We need the piece that closes a soft tracking glove round the wrist. Take the glove's rear edge as datum: it is a slot shape, 62 x 52 mm outside, with ends of 26 mm radius. The wrist inside measures 60 x 50 mm there and 58 x 49 mm further up the arm. A hand 225 mm round must pass through.

Round the outside go, from the datum back, one 4.2 mm binding, a loop-faced band from 4.3 to 35.5 mm, which is sewn on only at the back of the wrist and is opened to let the hand in, and two more 4.2 mm bindings side by side. A box on the forearm begins 45 mm behind the datum. The band passes on pulls of up to 5 N along the arm. The piece sits on sweaty skin and is washed between wearers. Ten a year.

The hand is the hard part: it is 225 mm round, and the wrist needs a snug fit. So this is elastic, 1.2 mm thick. Wrapped, it measures 59.6 x 49.6 mm inside, about 176 mm round, and must stretch by 28% to let the hand through. A woven tape would not.

The width follows from what is sewn on: 4.2 mm of binding, the 31.2 mm band, two more bindings and 0.1 mm on each side of the band make 44 mm. That stops short of the box at 45 mm.

It is a plain strip, laser-cut flat to about 180 mm and wrapped until its ends meet under the wrist, 0.1 mm apart. Butted ends leave no double layer under the band. But if they only butted, a hand would pull them apart instead of stretching the ring by 28%. So before the bindings and the band go on, the ends are sewn edge to edge with a flat zigzag across the full 44 mm. Its thread bridges the 0.1 mm and carries the ring's pull. Outside, it comes to the glove edge's own 62 x 52 mm, so there is no step at the seam.

CAD program (CadQuery, mm):

```python
"""Cuff. Tape that is cut flat and wrapped.

The origin is in the middle of the ring and of its width: z runs toward the fingers, so the glove's rear edge is at z = 22,
and y toward the back of the hand.
"""

import cadquery as cq

JOINT_PLAY = 0.1
ELASTIC = 1.2
WRIST_SEAM = 0
CUFF_REAR, CUFF_R, CUFF_FLAT = -44, 26, 10

CUFF_MID = CUFF_R - ELASTIC / 2
width = WRIST_SEAM - CUFF_REAR

tape = (
    cq.Workplane("XY")
    .slot2D(CUFF_FLAT + 2 * CUFF_R, 2 * CUFF_R)
    .slot2D(CUFF_FLAT + 2 * (CUFF_R - ELASTIC), 2 * (CUFF_R - ELASTIC))
    .extrude(width / 2, both=True)
)

# The ends are sewn edge to edge with a flat zigzag across the full width; its thread isn't drawn
joint = cq.Workplane("XY").box(JOINT_PLAY, 2 * ELASTIC, width + 2).translate((JOINT_PLAY / 2, -CUFF_MID, 0))

result = tape.cut(joint)
```
